A spraying drone's body is two flat plates, 33 mm apart. Each landing leg ends in a foot under the lower plate, and that plate alone is too thin to take the leg's moment. We need the part that stands over the foot and brings the upper plate into play.

Take the foot's centre as datum, with x pointing outboard. The foot has M4 threads at x ±15, y ±16 mm, reached from above through the 2.5 mm lower plate. The upper plate has countersunk M3 holes on y = 0, at x ±5.5 and ±16.5. In a hard landing the skid, 176 mm outboard, pushes up with 1.1 kN, so about 190 N m arrives at the foot. The bay is closed and fairly dry, but it vibrates. We need 800 a year.

The moment acts in the x-z plane, so I want a web standing in that plane and a flange for the foot screws: an upside-down T. That is a constant section, so I saw 42 mm lengths from extruded 6061-T6 and only drill and tap them.

The web is 8 mm thick and fills the 33 mm between the plates. Its modulus at the bottom is 8 × 42² / 6 = 2,350 mm³, so even the whole 190 N m would give only 81 MPa. It also leaves 2.5 mm of metal on each side of the M3 threads, which go 7 mm deep.

The flange is 41 mm wide and 8 mm thick. With the M4 holes at y ±16, the screw heads stand 8 mm clear of the web, so a driver gets in straight from above. Every hole runs vertically and starts from the top, so one drilling jig does them all.

The foot screws set the flange's thickness. Under the whole 190 N m the foot bears on the outboard edge, 36 mm from the inboard pair of screws, so each of those pulls with 2.64 kN, 12 mm out from the web. I count on half the flange's length to carry that. At 4 mm thick its modulus would be only 21 × 4² / 6 = 56 mm³ and the stress about 570 MPa, while 6061-T6 yields at about 240 MPa; half the moment would already bend it. At 8 mm the modulus is 21 × 8² / 6 = 224 mm³ and the stress about 140 MPa. The foot screws are M4 × 16: past 8 mm of flange and 2.5 mm of plate, 5.5 mm is left for the thread in the 6 mm foot.

The model, in CadQuery:

```python
"""Leg block. Stands over a leg's foot and shares its moment between the two plates."""

import cadquery as cq

CLEAR = {3: 3.4, 4: 4.5, 6: 6.6}  # clearance holes
BODY_GAP = 33
ROOT_THREAD = 7
FOOT, FOOT_SCREW = (42, 41, 6), (15, 16)
BLOCK_FLANGE, BLOCK_WEB, WEB_PITCH = 8, 8, 11  # in a hard landing the inboard foot screws bend the flange
FOOT_HOLES, WEB_HOLES = [(u * FOOT_SCREW[0], v * FOOT_SCREW[1]) for u in (-1, 1) for v in (-1, 1)], [((k - 1.5) * WEB_PITCH, 0) for k in range(4)]
ON_FLOOR = (True, True, False)


def turned(profile):
    """Revolves a profile of (diameter, z) about the z axis."""
    return (
        cq.Workplane("XZ")
        .polyline([(d / 2, z) for d, z in profile])
        .close()
        .revolve(360, (0, 0, 0), (0, 1, 0))
    )


def tapped(m, mouth, depth):
    """A blind thread, with the drill's run-on and point beyond it."""
    core = m - {3: 0.5, 4: 0.7}[m]
    return turned([(0, 0), (m, 0), (m, -depth), (core, -depth), (core, -depth - 2), (0, -depth - 2 - 0.3 * core)]).translate(mouth)


block = (
    cq.Workplane("XY")
    .box(*FOOT[:2], BLOCK_FLANGE, centered=ON_FLOOR)
    .union(cq.Workplane("XY").box(FOOT[0], BLOCK_WEB, BODY_GAP, centered=ON_FLOOR))
    .cut(cq.Workplane("XY").pushPoints(FOOT_HOLES).circle(CLEAR[4] / 2).extrude(BLOCK_FLANGE))
)
for x, y in WEB_HOLES:
    block = block.cut(tapped(3, (x, y, BODY_GAP), ROOT_THREAD))

result = block
```
